- Floor of a heavy-lift drone's body: ties four arms together, carries the payload, keeps rain out. 60 a year.
- Datum: body centre, upper face; x right, y to the tail.
- Shell's foot: sides x ±126 to y ±92, corners (±94, ±124) and (±69, ±134), ends bowed to y ±144. Tail bulge x 16 to 60, to y 184, corners R5.
- Arm roots at 45° to the axes: six M4 each, 117, 129 and 141 out, ±6 across.
- M4 posts (±118, ±22). M5 leg sockets (±102 and ±111, ±72).
- M3: board (±35; −113, 16, 113), cleats (±10, ±137.5), battery plugs (±118, ±9), rangefinder (25 and 51, 170); its lens Ø14 (38, 170).
- Payload nuts Ø8.9 (±56, ±36); aerials Ø6.35 (±5, −126); drain pipe Ø8 (47, −94).
- Loads: 150 N payload; 150 N up at each arm's rotors, 622 out. A deck 77 above shares the arms' moment.

Everything is fixed to this plate from above or below, so it can be one flat sheet with through holes, routed in a single set-up. Phenolic laminate is cheap, does not corrode and insulates under the circuit board.

The arms set the thickness. At the middle of a root's screws, full thrust makes 150 × (622 − 129) = 74 N·m. Shared with the deck 77 mm above, that pulls this plate outward with 0.96 kN, or 160 N on each of six screws. In a 4 mm plate an M4 screw bears on 16 mm², which gives 10 MPa.

The outline follows the shell's foot, so the shell stands on the plate's edge. The two inner corners where the tail bulge meets the body have a 5 mm radius, which suits the cutter and spreads the stress. Screw holes are 3.4, 4.5 and 5.5 mm for M3, M4 and M5. The payload nuts get 9 mm, the lens 14.4 mm and the drain pipe 8.1 mm, a close fit that can be sealed.

The part in build123d (millimetres):

```python
"""Belly plate. z points up from its underside, so the brief's datum, the upper face, is at z = 4."""

from build123d import *

ARMS = {"front left": 225, "front right": 315, "rear right": 45, "rear left": 135}
CLEAR = {3: 3.4, 4: 4.5, 5: 5.5}
PLATE_T = 4
PAYLOAD_POINTS = [(x, y) for x in (-56, 56) for y in (-36, 36)]
PAYLOAD_NUT_D = 9
BLISTER, BLISTER_END, BLISTER_R = (44, 60, 20), 184, 5  # carries the rangefinder behind the payload and the landing gear's crossbar
WALL = 2
BODY_SIDE, BODY_CORNER, BODY_CREASE, BODY_NOSE = (126, 92), (94, 124), (69, 134), 144
SIDE_X = BODY_SIDE[0]
DRAIN_AT = (47, -94)
DRAIN_PIPE = (8, 6)
CLEAT = (30, 8, 12)
CLEAT_PITCH = 20
CLEAT_Y = BODY_NOSE - WALL - 0.5 - CLEAT[1] / 2
POST, POST_Y = 12, 22
POST_X = SIDE_X - WALL - POST / 2
PIVOT_R = 190
ROOT_BOLTS = [(x, y) for x in (-73, -61, -49) for y in (-6, 6)]
BOND = 0.1
LEG_TOP_X = 104
LEG_Y = 72
LEG_SCREWS = (-2, 7)
DOCK_SCREW = (118, 9)
BOARD_HOLES = [(x, y) for x in (-35, 35) for y in (-113, 16, 113)]
RANGER_AT = (38, 170)
RANGER_LENS_D = 14
UNIT_SCREW_Y = 13
SMA_X = 5
SMA_Y = -126
SIDES = (1, -1)


def body_outline(z, grow=0, size=1):
    """The body's plan: flat sides, bevelled corners, a bowed nose and tail."""
    with BuildSketch(Plane.XY.offset(z)) as sketch:
        with BuildLine():
            half = [(x * size, y * size) for x, y in (BODY_CREASE, BODY_CORNER, BODY_SIDE)]
            half += [(x, -y) for x, y in reversed(half)]
            for s in SIDES:
                Polyline(*[(s * x, y) for x, y in half])
                ThreePointArc((half[0][0], s * half[0][1]), (0, s * BODY_NOSE * size), (-half[0][0], s * half[0][1]))
        make_face()
        if grow:
            offset(amount=grow, kind=Kind.INTERSECTION)
    return sketch.sketch


def blister_outline(inset=0):
    with BuildSketch() as sketch, Locations((RANGER_AT[0], BLISTER_END - BLISTER[1] / 2)):
        RectangleRounded(BLISTER[0] - 2 * inset, BLISTER[1] - 2 * inset, BLISTER_R - inset)
    return sketch.sketch


ROOT_POINTS = [tuple((Rot(0, 0, a) * Pos(PIVOT_R + x, y)).position)[:2] for a in ARMS.values() for x, y in ROOT_BOLTS]
POST_POINTS = [(s * POST_X, t * POST_Y) for s in SIDES for t in SIDES]
LEG_POINTS = [(s * (LEG_TOP_X + x), t * LEG_Y) for s in SIDES for t in SIDES for x in LEG_SCREWS]
CLEAT_POINTS = [(t * CLEAT_PITCH / 2, s * CLEAT_Y) for s in SIDES for t in SIDES]
DOCK_POINTS = [(s * DOCK_SCREW[0], t * DOCK_SCREW[1]) for s in SIDES for t in SIDES]
RANGER_POINTS = [(RANGER_AT[0] + s * UNIT_SCREW_Y, RANGER_AT[1]) for s in SIDES]
SMA_POINTS = [(s * SMA_X, SMA_Y) for s in SIDES]
BELLY_HOLES = {CLEAR[3]: BOARD_HOLES + CLEAT_POINTS + DOCK_POINTS + RANGER_POINTS, CLEAR[4]: ROOT_POINTS + POST_POINTS, CLEAR[5]: LEG_POINTS,
               6.5: SMA_POINTS, PAYLOAD_NUT_D: PAYLOAD_POINTS, RANGER_LENS_D + 0.4: [RANGER_AT], DRAIN_PIPE[0] + BOND: [DRAIN_AT]}


def pierce(holes):
    for d, points in holes.items():
        with Locations(*points):
            Hole(d / 2)


with BuildPart() as plate:
    with BuildSketch() as plan:
        add([body_outline(0), blister_outline()])
        fillet(plan.vertices().filter_by_position(Axis.Y, BODY_CREASE[1] + 1, BODY_NOSE), BLISTER_R)
    extrude(amount=PLATE_T)
    pierce(BELLY_HOLES)

result = plate.part
```
